Design the middle bone of a prosthetic finger, used for index and middle finger. Its two hinge axes are parallel and 29 mm apart; take the first as datum. There it swings from 8 to 108° on a 3 mm steel pin, between cheeks 13.1 mm apart in a hollow of 8.1 mm radius. At the second axis it must hold another 3 mm pin firmly; this pin is knurled over 2.5 mm at one end. On that pin a fingertip swings from 6 to 76°, with a ball 10.3 mm wide and 5.8 mm in radius. Each pin carries a return spring 5.2 mm across and 5.4 mm long, with legs bearing on both neighbours. A 0.8 mm cord with up to 50 N runs through on the palm side, 3.8 mm from the first pin and 3.4 mm from the second. The finger may be 24 mm thick and must stand 70 °C. A year's need is 100.

At 100 a year the segment is printed in ABS, which takes the heat. A flat 8 mm to the palm side of the axis runs along its body. It lies on this flat while printing, so the layers run lengthwise and bending doesn't pull them apart.

The first end is a ball 12.5 mm wide, which leaves 0.3 mm to each cheek. A slot 5.6 mm wide holds the spring and lets the cord pass. The pin hole here is 3.2 mm, so the segment turns freely. The other end is a cup of 8.6 mm radius whose cheeks have 3.0 mm holes for the second pin, and the pin's knurled end bites into one of them.

The stops need no extra parts. On the palm side the first end is cut back to 36° from the axis, half of the 72° left between two segments bent by 108°. Square shoulders on the back stop the finger when it opens. The cord's channel is 2 mm wide, and its mouths are rounded to a radius of 1 mm. A plain flare to 2.8 mm would turn the cord by only 17°, and at the first end it would meet the cut-back face in a 53° edge, over which the cord would turn by some 90° more when the finger is fully bent. So the rounding there starts 1.3 mm behind the end of the spring's slot and runs through a full quarter turn before it meets that face; the cord turns over it by some 75°. Some 35° are left for the mouth of the bone before this one, and at the second hinge some 30° for the fingertip's, so the designers of both are asked for the same rounding.

CAD program (OpenSCAD, mm):

```openscad
// Long middle segment.

$fn = 96;

// head radius, angle when straight, angle when bent, tendon's arm
large_hinge = [10.4, 8, 108, 3.8];
end_hinge = [8.6, 6, 76, 3.4];
play = 0.3;  // between printed faces that pass each other
rough = 0.2;  // more where one is printed on support
stop_gap = 0.8;  // degrees left at a stop for the roughness of the print
cup_wall = 2.6;  // head radius less ball radius, before the play
tongue = 0.6;  // a ball's half width, as a share of the head radius
cheek = 0.68;  // a cheek's radius, as a share of the head radius
ball_flat = 1.1;  // off the ball's palm side
shoulder = 0.8;  // a segment starts this much under the head radius
pad = 2.4;  // the flat on a segment's palm side lies this much under it
pin_d = 3;
pin_free = 3.2;
spring_slot = 5.6;  // width
ball_slot = 6.7;  // depth in ball
cup_slot = 10.5;  // depth in cup
tendon_hole = 2;
tendon_round = 1;  // radius at a channel's mouths, over which the bent tendon turns
leg_angle = 80;
leg_seat = 2.6;
middle_length = 29;
middle_belly = 0.2;

function head(hinge) = hinge[0];
function straight(hinge) = hinge[1];
function bent(hinge) = hinge[2];
function arm(hinge) = hinge[3];

function polar(r, a) = [r * cos(a), r * sin(a)];

// Each segment's palm side is cut back to this angle from its axis: the two faces meet when the hinge is bent.
function bevel(hinge) = (180 - bent(hinge)) / 2;

// From the pin to where the tendon leaves the cup's side.
function mouth(hinge) = min(head(hinge) - 1.5, 9);

// Centre of the circle through three points.
function arc_centre(p, q, s) =
    let (b = q - p, c = s - p, d = 2 * (b.x * c.y - b.y * c.x))
    p + [c.y * (b * b) - b.y * (c * c), b.x * (c * c) - c.x * (b * b)] / d;

module sector(start, end, half, r = 40) {
    linear_extrude(2 * half, center = true)
        polygon([[0, 0], for (k = [0:4]) polar(r, start + (end - start) * k / 4)]);
}

// The room in which the next segment swings, from the stop on the back to the stop on the palm side.
module swing(hinge, half) {
    sector(bevel(hinge) - 180 - stop_gap, 90 - straight(hinge) + stop_gap, half);
}

module ball(r, half, flat = -play) {
    intersection() {
        sphere(r);
        translate([-1.5 * r, flat - r, -half])
            cube([3 * r, 3 * r, 2 * half]);
    }
}

// For the spring's long leg, which bears on its roof, and for the tendon.
module cup_pocket(hinge) {
    linear_extrude(spring_slot, center = true)
        polygon([
            [1, leg_seat], [-cup_slot, leg_seat], [-cup_slot, 0.5],
            [-mouth(hinge), -1.2], [-mouth(hinge), -head(hinge) - 1], [1, -head(hinge) - 1]
        ]);
}

// For the spring's coil, its short leg, which bears on the roof, and the tendon.
module ball_pocket(hinge, depth) {
    lean = bent(hinge) - leg_angle;
    roof = [for (x = [depth, 1]) [x, leg_seat / cos(lean) + x * tan(lean)]];
    back = [[2.5, 13], [-13, 13]];
    linear_extrude(spring_slot, center = true) {
        polygon(concat(roof, back, [[-13, -13], [depth, -13]]));
        circle(leg_seat + play);
    }
}

module cup_room(hinge) {
    half = tongue * head(hinge) + play;
    difference() {
        swing(hinge, head(hinge) + play / 2);
        cylinder(r = cheek * head(hinge), h = 30, center = true);
    }
    swing(hinge, half);
    ball(head(hinge) - cup_wall + play, half);
    cup_pocket(hinge);
}

module cheek_room(hinge) {
    difference() {
        cylinder(r = cheek * head(hinge) + play + rough, h = 30, center = true);
        cube([40, 40, 2 * tongue * head(hinge)], center = true);
    }
}

// A tendon's way between two points, rounded at its mouths. The first lies deeper, to be a full quarter round where it meets the cut-back face.
module channel(start, end) {
    way = end - start;
    length = norm(way);
    r = tendon_hole / 2;
    wide = r + tendon_round + 0.2;
    first = 1.3;
    last = length + 0.15;
    steps = 24;
    translate([start.x, start.y, 0])
        rotate([0, 90, atan2(way.y, way.x)])
            rotate_extrude()
                polygon([
                    [0, -0.6], [wide, -0.6], [wide, first],
                    for (k = [0:steps])
                        [r + tendon_round, first + tendon_round] + polar(tendon_round, 270 - 90 * k / steps),
                    for (k = [0:steps])
                        [r + tendon_round, last - tendon_round] + polar(tendon_round, 180 - 90 * k / steps),
                    [wide, last], [wide, length + 0.6], [0, length + 0.6]
                ]);
}

module add_ball(hinge) {
    difference() {
        union() {
            difference() {
                children();
                sector(-170, -bevel(hinge), 20);
                cheek_room(hinge);
            }
            ball(head(hinge) - cup_wall - rough, tongue * head(hinge), ball_flat - rough);
        }
        ball_pocket(hinge, ball_slot);
        cylinder(d = pin_free, h = 30, center = true);
    }
}

module add_cup(hinge, length) {
    difference() {
        union() {
            difference() {
                children();
                translate([length, 0, 0]) swing(hinge, 20);
            }
            translate([length, 0, 0]) sphere(head(hinge));
        }
        translate([length, 0, 0]) {
            cup_room(hinge);
            cylinder(d = pin_d, h = 30, center = true);
        }
    }
}

module pad_room(depth) {
    translate([-75, -depth - 20, -20])
        cube([150, 20, 40]);
}

module body(length, r0, r1, belly) {
    start = [0, r0];
    centre = arc_centre(start, [length / 2, (r0 + r1) / 2 + belly], [length, r1]);
    r = norm(start - centre);
    steps = 16;
    rotate([0, 90, 0])
        rotate_extrude()
            polygon([
                [0, 0],
                for (k = [0:steps])
                    let (x = length * k / steps)
                    [centre.y + sqrt(r * r - pow(x - centre.x, 2)), x],
                [0, length]
            ]);
}

module segment(length, first, second, belly) {
    difference() {
        add_cup(second, length)
            add_ball(first)
                body(length, head(first) - shoulder, head(second) - 0.2, belly);
        pad_room(head(first) - pad);
        // Where the tendon enters and leaves the segment.
        channel([ball_slot, -arm(first)], [length - mouth(second), -arm(second)]);
    }
}

segment(middle_length, large_hinge, end_hinge, middle_belly);
```
